A quadcopter's battery and action camera ride on this deck, pressing with 30 N at full thrust. It stands on eight M3 posts, which from the stack's centre, x to the nose, are at (±26.2, ±10.5), (68, ±16.5) and (−71, ±7.4). The battery lies over the middle four. An XT60 panel socket with a 15.8 × 8.1 mm body is fitted from below, crosswise at x = 36, on M2.5 screws at y = ±10.3. The builder may move it to x = −36 only if the video unit and its tray are left out: the unit lies there from x = −65 to −32, its top 0.8 mm under the deck, and the socket with its solder cups reaches 13 mm down. Plugging in pushes it down with 50 N. At the nose a 20 mm wide camera tilts about x = 76, and at the tail a 9.6 mm antenna mast rises rearward at 45 degrees, crossing the deck's underside at (−82.5, 0). We need 300 a year, as light as the loads allow.

Spans between posts are 42 to 52 mm and the loads are modest, so 2.5 mm phenolic laminate does the job at half aluminium's weight. The middle four holes are countersunk so that nothing stands up under the battery.

Both socket positions get a window with 0.4 mm of play and round corner reliefs, because the socket's corners are square and the cutter is not. The rear window is the weakest section, with about 5 mm of plate left across it. If the full 30 N stood right there, the stress would be about 45 MPa, which the laminate bears. The plug's 50 N at the front window gives about 35 MPa. At the rear one it gives nearly 80, which is to be tested.

The nose is forked for the camera and the tail for the mast. Six pairs of swept slots and a cross-shaped opening save weight. The plate is routed, with four barbs on its flanks.

The part in build123d (millimetres):

```python
"""Top plate."""

import math
from build123d import *

PLATE_T = 2.5
NOSE_POST = (68, 16.5)
FRONT_POST = (26.2, 10.5)
REAR_POST = (-FRONT_POST[0], FRONT_POST[1])
TAIL_POST = (-71, 7.4)
M3_CLEAR = 3.2
M25_CLEAR = 2.7
SINK_D = 6.4
INNER_R = 1.1  # inside corners, for a 2 mm cutter
BLEND_R, BLEND_ANGLE = 9, 30  # hollow bends of an edge that turn by less than this angle
POINT_R = 0.3
TAIL_TIP = (-80, 7.4)
TAIL = [(-75.5, 0), (-73.2, 3), TAIL_TIP, (-66.3, 15.2), (-56.5, 15.2)]
FLANK = [(38.5, 15.3), (49, 15.3), (61, 20.8), (65, 21.3)]
TOP_PRONG = [(70, 20.8), (84.3, 15.9)]
FORK = [(65, 10.3), (63.3, 6), (63.3, 2.8), (66.5, 0)]  # the camera tilts in it
TOP_WAIST = [(-48, 13), (-34.5, 13.2), (-38.7, 18.2), (-27.5, 17.5), (-22.5, 15.2), (-14, 14), (17.5, 14.5), (12.8, 20.2), (22, 20), (29, 17.5)]
CHEVRON_W, CHEVRON_Y, CHEVRON_PITCH, CHEVRON_SWEEP = 6.6, 2.2, 10, 40
TOP_CHEVRONS = [(-58.8 + k * CHEVRON_PITCH, 9.7) for k in range(2)] + [(-10.8 + k * CHEVRON_PITCH, 10.9) for k in range(4)]
CROSS_BARS = [(44.2, 9.6), (50, 22)]
CROSS_W, CROSS_END = 2.4, 58.3
SOCKET_X = 36
SOCKET_L = 15.8
SOCKET_W = 8.1
SOCKET_SCREWS = 20.6
WINDOW_PLAY = 0.4


def flipped(points):
    """The same points on the right side."""
    return [(x, -y) for x, y in points]


def whole(half):
    """A left half outline, drawn toward +X, closed by its mirror image; counter-clockwise."""
    return flipped(half) + [(x, y) for x, y in reversed(half) if y]


def pairs(*places):
    return [(x, side * y) for x, y in places for side in (1, -1)]


def corners(points):
    """Each corner of an outline, with the unit vectors that lead into it and out of it."""
    v = [Vector(p) for p in points]
    return [(b, (b - a).normalized(), (c - b).normalized()) for a, b, c in zip(v[-1:] + v, v, v[1:] + v[:1])]


def routed(points, opening=False, blunt=POINT_R):
    """A counter-clockwise outline as a cutter leaves it: round where the sheet has an inside corner, and blunt at its points."""
    with BuildSketch() as outline:
        Polygon(*points, align=None)
        for p, come, go in corners(points):
            corner, turn = outline.vertices().sort_by_distance(p)[0], come.get_angle(go)
            if (come.cross(go).Z > 0) == opening:
                fillet(corner, BLEND_R if turn < BLEND_ANGLE else INNER_R)
            elif round(turn) > 90:
                fillet(corner, blunt)
    return outline.sketch


def chevrons(slots):
    with BuildSketch() as pattern:
        for x, reach in slots:
            back = (reach - CHEVRON_Y) * math.tan(math.radians(CHEVRON_SWEEP))
            add(routed([(x, CHEVRON_Y), (x + CHEVRON_W, CHEVRON_Y), (x + CHEVRON_W - back, reach), (x - back, reach)], opening=True))
        mirror(about=Plane.XZ)
    return pattern.sketch


END_POSTS = pairs(NOSE_POST, TAIL_POST)
HUB_POSTS = pairs(FRONT_POST, REAR_POST)
SOCKET_HOLES = pairs((SOCKET_X, SOCKET_SCREWS / 2), (-SOCKET_X, SOCKET_SCREWS / 2))

window_w, window_l = SOCKET_W + WINDOW_PLAY, SOCKET_L + WINDOW_PLAY
with BuildPart() as plate:
    extrude(routed(whole(TAIL + TOP_WAIST + FLANK + TOP_PRONG + FORK)), PLATE_T)
    extrude(chevrons(TOP_CHEVRONS), PLATE_T, dir=(0, 0, 1), mode=Mode.SUBTRACT)
    with BuildSketch():
        for x in (SOCKET_X, -SOCKET_X):
            with Locations((x, 0)):
                Rectangle(window_w, window_l)
                with GridLocations(window_w - INNER_R, window_l - INNER_R, 2, 2):
                    Circle(INNER_R)  # reliefs for the socket's square corners
        for x, span in CROSS_BARS:
            with Locations((x, 0)):
                SlotOverall(span, CROSS_W, rotation=90)
        with Locations(((CROSS_BARS[0][0] + CROSS_END) / 2, 0)):
            SlotOverall(CROSS_END - CROSS_BARS[0][0], CROSS_W)
    extrude(amount=PLATE_T, mode=Mode.SUBTRACT)
    with Locations(*END_POSTS):
        Hole(M3_CLEAR / 2)
    with Locations(*SOCKET_HOLES):
        Hole(M25_CLEAR / 2)
    with Locations(*[(x, y, PLATE_T) for x, y in HUB_POSTS]):
        CounterSinkHole(M3_CLEAR / 2, SINK_D / 2, counter_sink_angle=90)

result = plate.part
```
